A crossed-roller bearing, 160 mm outside, sits in a steel carrier, and this part must hold its outer ring there while an overturning moment of 530 N m acts on the bearing. Measured from the carrier's end face, the outer ring lies 2 mm deep in the 160 mm bore, and the carrier has eight M5 threads on a 177 mm circle; a motor stator begins 13 mm beyond that face, the housing's bore round everything is 196 mm, and a 120 mm shaft turns inside with the bearing's inner ring, which must stay free. The space is greased and closed to coolant, and 60 are needed a year.

The part has to reach 2 mm into the carrier and press only on the outer ring. A turned C45 ring does both: a spigot of 159.8 mm, 2 mm long, under a flange of 192 mm. The bore is 144 mm, which leaves 12 mm round the shaft and keeps the pressure on the stationary ring.

Axial room sets the flange. At 6 mm thick, with M5 heads 5 mm high, it ends 11 mm from the carrier's face, 2 mm short of the stator. Radially it clears the housing's bore by 2 mm.

The moment loads the worst screw with 4 × 530 N m / (8 × 0.177 m) = 1.5 kN, which is modest for a tightened M5.

The spigot's face is ground to the measured bearing so that it nips the ring by 0.02 mm; turning alone would not hold that. The rest stays as turned and is blackened.

The part in FreeCAD (millimetres):

```python
"""Bearing clamp. The carrier's end face lies at z = 25, and z runs from there toward the motor."""

import FreeCAD as App
import Part
from FreeCAD import Vector
from math import cos, radians, sin

PLAY = 0.1
MAIN_OUT = 80
MAIN_REAR = 23
SEAL_OUT = 70
TILT_RING_END = 25
BEARING_CLAMP_R, BEARING_CLAMP_THICK, BEARING_CLAMP_SCREWS = 96, 6, (88.5, 8, 0)
CLEAR = {3: 3.4, 4: 4.5, 5: 5.5, 6: 6.6, 8: 9}
BEARING_CLAMP = [(SEAL_OUT + 2, MAIN_REAR, 0.5), (MAIN_OUT - PLAY, MAIN_REAR, 0.5), (MAIN_OUT - PLAY, TILT_RING_END), (BEARING_CLAMP_R, TILT_RING_END, 0.5),
                 (BEARING_CLAMP_R, TILT_RING_END + BEARING_CLAMP_THICK, 0.5), (SEAL_OUT + 2, TILT_RING_END + BEARING_CLAMP_THICK, 0.5)]


def polar(r, angle):
    return r * cos(radians(angle)), r * sin(radians(angle))


def bolt_circle(r, count, start=0):
    return [polar(r, start + 360 * k / count) for k in range(count)]


def chamfered(profile):
    """A turned section's corners, with its chamfers worked in."""
    points = []
    for before, p, after in zip(profile[-1:] + profile[:-1], profile, profile[1:] + profile[:1]):
        here = Vector(p[0], 0, p[1])
        points += [here + (Vector(q[0], 0, q[1]) - here).normalize() * p[2] for q in (before, after)] if len(p) > 2 else [here]
    return points


def section(profile):
    points = chamfered(profile)
    return Part.Face(Part.makePolygon(points + points[:1]))


def holes(points, d, start, end):
    """Cutters for a pattern of plain holes along z."""
    return [Part.makeCylinder(d / 2, end - start, Vector(x, y, start)) for x, y in points]


part = section(BEARING_CLAMP).revolve(Vector(0, 0, 0), Vector(0, 0, 1), 360)
part = part.cut(holes(bolt_circle(*BEARING_CLAMP_SCREWS), CLEAR[5], TILT_RING_END, TILT_RING_END + BEARING_CLAMP_THICK))

result = part
Part.show(result)
```
